Each corner of a welding table stands on a concrete floor through one of these, 1,600 a year, with up to 18 kN on it and no more than 5 N/mm² allowed on the concrete. Measured from the floor, the levelling screw above it ends in a ball of radius 25 mm centred at 34 mm, with a 12 mm neck reaching down to 7.2 mm. A 22 mm washer, 2 mm thick, and an M6 button-head screw are clamped under the neck to keep this piece on when the table is lifted. The ball turns in it and tilts 2.5 degrees, and a spanner sweeps round from 15 mm upward. It also drops over two 10 mm floor pins set 80 mm apart, among spatter and grinding dust.

The spanner leaves little height, so this is a wide, low disc: 100 across, 6 thick at the rim, with a conical hub rising to 13. It is turned from a sawn slug of C45, drilled, polished and chrome plated so that dirt wipes off.

Its underside bears on about 6,700 mm², so 18 kN presses the concrete with 2.7 N/mm².

The ball seat is open at the top and runs from the 15 centre hole out to 27 across. That is 400 mm² in plan, or 45 N/mm². Below it a recess 28 across and 8 deep hides the washer and screw head. The washer hangs 0.8 under the recess ceiling, enough for the tilt.

The seat lies over this recess, so the steel at its edge has to carry the load in shear: 5 thick at 28 across gives 41 N/mm². Two 11 holes on an 80 circle clear the pins and the hub.

The part in CadQuery (millimetres):

```python
"""Foot disc."""

import cadquery as cq

DISC_D, DISC_RIM, DISC_BREAK = 100, 6, 1
HUB_BASE_D, HUB_TOP_D, HUB_HEIGHT = 60, 34, 13
ANCHOR_D, ANCHOR_CIRCLE = 11, 80  # they drop over floor pins that are set beforehand
BALL_RADIUS, BALL_CENTRE = 25, 34
DISC_HOLE, RECESS_D, RECESS_DEPTH = 15, 28, 8

hub = (
    cq.Workplane("XZ")
    .polyline(
        [
            (0, DISC_RIM),
            (HUB_BASE_D / 2, DISC_RIM),
            (HUB_TOP_D / 2, HUB_HEIGHT),
            (0, HUB_HEIGHT),
        ]
    )
    .close()
    .revolve(360, (0, 0), (0, 1))
)
ball = cq.Workplane("XY", origin=(0, 0, BALL_CENTRE)).sphere(BALL_RADIUS)

disc = (
    cq.Workplane("XY")
    .circle(DISC_D / 2)
    .extrude(DISC_RIM)
    .edges("%CIRCLE")
    .chamfer(DISC_BREAK)
    .union(hub)
    .cut(ball)
    .faces("<Z")
    .workplane(origin=(0, 0, 0))
    .cboreHole(DISC_HOLE, RECESS_D, RECESS_DEPTH)
    .faces("<Z")
    .workplane(origin=(0, 0, 0))
    .polarArray(ANCHOR_CIRCLE / 2, 0, 360, 2)
    .hole(ANCHOR_D)
)

result = disc
```
